This part joins a fan's fixed motor shaft to the rod above and carries the motor housing; it takes 360 N and 3.2 N·m either way, and nothing may unscrew or rattle in years of running. From the underside of the housing's top sheet, which has a 44 mm opening and four 4.5 mm holes on a 27 mm radius, the shaft's M14 × 1 thread ends 7 mm down, with a 5 mm hole in its wall 18 mm down and a lock nut that can be run up from below; the rod, pipe of 26.5 to 27.3 mm, ends 5.8 mm up and has a 6 mm cross pin 14.8 mm up. A loose cover slides over it all, leaving a radius of 34 mm at the sheet, 21.5 mm at 25 mm up and 16.5 mm at 41 mm, just under its top. We build 50,000 a year.

A flange, a cup and a threaded neck in one piece suit a die casting in A380, with only the fits, threads and pin holes cut.

The cup is bored 27.4 mm for the largest pipe. Its pin holes are 7 mm, centred 14.35 mm up, so the part hangs on the pin by their tops and the rod can still shift sideways. Two M5 set screws, 90 degrees apart and 21 mm up, push the rod against the far wall and take out the rattle. The smallest pipe needs 0.45 mm to reach the wall, and the play at the pin lets the rod shift 0.55 mm; with 6.5 mm holes it would be only 0.3 mm. The set screws and the housing's M4 screws have a thread-locking patch, because plain ones could back out.

The neck reaches 29 mm down, which gives 22 mm of thread on the shaft. An M4 screw through a pad on the neck enters the hole in the shaft's wall and blocks unwinding in both directions. The neck's flat end takes the lock nut, which removes the play.

The flange has a 32 mm radius and is 4 mm thick. Bosses deepen it to 8 mm for the housing's M4 threads. The set screws' pads end 20.45 mm from the axis at their feet. The fillets there reach a radius of 21.4 mm, inside the 44 mm opening, so the housing's sheet lies flat on the flange. Pads 1 mm longer would bring the fillets to 22.4 mm, 0.4 mm past the opening's edge.

The model, in CadQuery:

```python
"""Coupling."""

from math import cos, radians, sin, tan
import cadquery as cq

HOUSING_Z = 234
SHELL_T = 0.8
ROD_D = 26.9
ROD_WALL = 2.5
ROD_Z = 239
PIN_HOLE = 6.1
CLEVIS_Z = 248
COUPLING_Z, FLANGE_R, FLANGE_T, FLANGE_HOLES_R = HOUSING_Z - SHELL_T, 32, 4, 27
CUP_R, CUP_H, CUP_BORE, CUP_SEAT, NECK_R, NECK_H, PAD_DRAFT = 17.5, 37, 27.4, ROD_Z - COUPLING_Z - 1, 12.2, 29, 1.5
CLEVIS_HOLE = 7
CLEVIS_HOLE_Z = CLEVIS_Z - COUPLING_Z - (CLEVIS_HOLE - PIN_HOLE) / 2  # the coupling hangs on the pin by the top of its holes
ROD_SCREW_Z, ROD_SCREW_TURNS, SET_SCREW_L = 21, (-45, 45), 8  # both screws press the rod against the far side of the bore
SHAFT_SCREW_Z = -18
SHAFT_SCREW_R = 14.4
SHAFT_THREAD = 14


def polar(r, angle):
    return r * cos(radians(angle)), r * sin(radians(angle))


def radial(angle, r, z):
    """A plane that faces outward, with its y upward."""
    return cq.Plane(origin=(*polar(r, angle), z), xDir=(*polar(1, angle + 90), 0), normal=(*polar(1, angle), 0))


def cone(bottom_r, top_r, height, z):
    """An upright cone that starts at z."""
    return cq.Solid.makeCone(bottom_r, top_r, height, cq.Vector(0, 0, z))


def pad(turn, length, width, corner_r, height):
    """A drafted pad that reaches outward from the axis."""
    return (
        cq.Workplane("XY")
        .transformed(rotate=(0, 0, turn))
        .center(length / 2, 0)
        .placeSketch(cq.Sketch().rect(length, width).vertices().fillet(corner_r))
        .extrude(height, taper=PAD_DRAFT)
    )


FLANGE_HOLES = [polar(FLANGE_HOLES_R, a) for a in range(0, 360, 90)]


def coupling_casting(stock=0.4):
    part = (
        cq.Workplane(obj=cone(FLANGE_R - 0.1, FLANGE_R, FLANGE_T, -FLANGE_T))
        .union(cone(CUP_R, CUP_R - 0.6, CUP_H, 0))
        .union(cone(NECK_R - 0.6, NECK_R, NECK_H, -NECK_H))
    )
    # pads for the rod's set screws, 1 short of the screws' ends so that their fillets clear the housing's opening
    for turn in ROD_SCREW_TURNS:
        part = part.union(pad(turn, ROD_D / 2 + SET_SCREW_L - 1, 9, 2, ROD_SCREW_Z + 4.5))
    # pad for the shaft's screw
    part = part.union(pad(0, SHAFT_SCREW_R - SHAFT_SCREW_Z * tan(radians(PAD_DRAFT)), 11, 1.5, SHAFT_SCREW_Z - 5))
    for x, y in FLANGE_HOLES:
        part = part.union(cone(4, 4.3, 2 * FLANGE_T, -2 * FLANGE_T).moved(cq.Location(cq.Vector(x, y, 0))))
    part = part.cut(cone(ROD_D / 2 - ROD_WALL, ROD_D / 2 - ROD_WALL + 0.3, CUP_SEAT + stock, 0))
    part = part.cut(cone(CUP_BORE / 2 - 0.9, CUP_BORE / 2 - 0.2, CUP_H - CUP_SEAT - stock, CUP_SEAT + stock))
    # the feet of the cup, the neck and their pads, and the floor of the cup
    inner = FLANGE_HOLES_R - 5
    part = part.edges(
        cq.selectors.BoxSelector((-inner, -inner, -FLANGE_T - 0.1), (inner, inner, 0.1), boundingbox=True)
    ).fillet(0.8)
    return part.cut(cone(SHAFT_THREAD / 2 - 1.5, SHAFT_THREAD / 2 - 0.8, NECK_H - 2, 2 - NECK_H))


SET_SCREWS = [radial(turn, ROD_D / 2 + SET_SCREW_L, ROD_SCREW_Z) for turn in ROD_SCREW_TURNS]
SHAFT_SCREW = cq.Plane(
    origin=(SHAFT_SCREW_R, 0, SHAFT_SCREW_Z),
    xDir=(0, 1, 0),
    normal=(cos(radians(PAD_DRAFT)), 0, -sin(radians(PAD_DRAFT))),
)  # square to its drafted pad

part = coupling_casting()
part = part.cut(
    cq.Workplane("XY", origin=(0, 0, -NECK_H)).circle(SHAFT_THREAD / 2).extrude(NECK_H + CUP_H)
)  # M14 x 1
part = part.cut(
    cq.Workplane("XY", origin=(0, 0, CUP_SEAT)).circle(CUP_BORE / 2).extrude(CUP_H)
)  # bored for the rod, which ends clear of the step
part = part.cut(cq.Workplane("XY").pushPoints(FLANGE_HOLES).circle(2).extrude(FLANGE_R, both=True))  # M4
part = part.cut(cq.Workplane(SHAFT_SCREW).circle(2).extrude(-(SHAFT_SCREW_R - 4)))  # M4
for plane in SET_SCREWS:
    part = part.cut(cq.Workplane(plane).circle(2.5).extrude(-(SET_SCREW_L + 2)))  # M5
part = part.cut(
    cq.Workplane("XZ", origin=(0, 0, CLEVIS_HOLE_Z)).circle(CLEVIS_HOLE / 2).extrude(FLANGE_R, both=True)
)

result = part
```
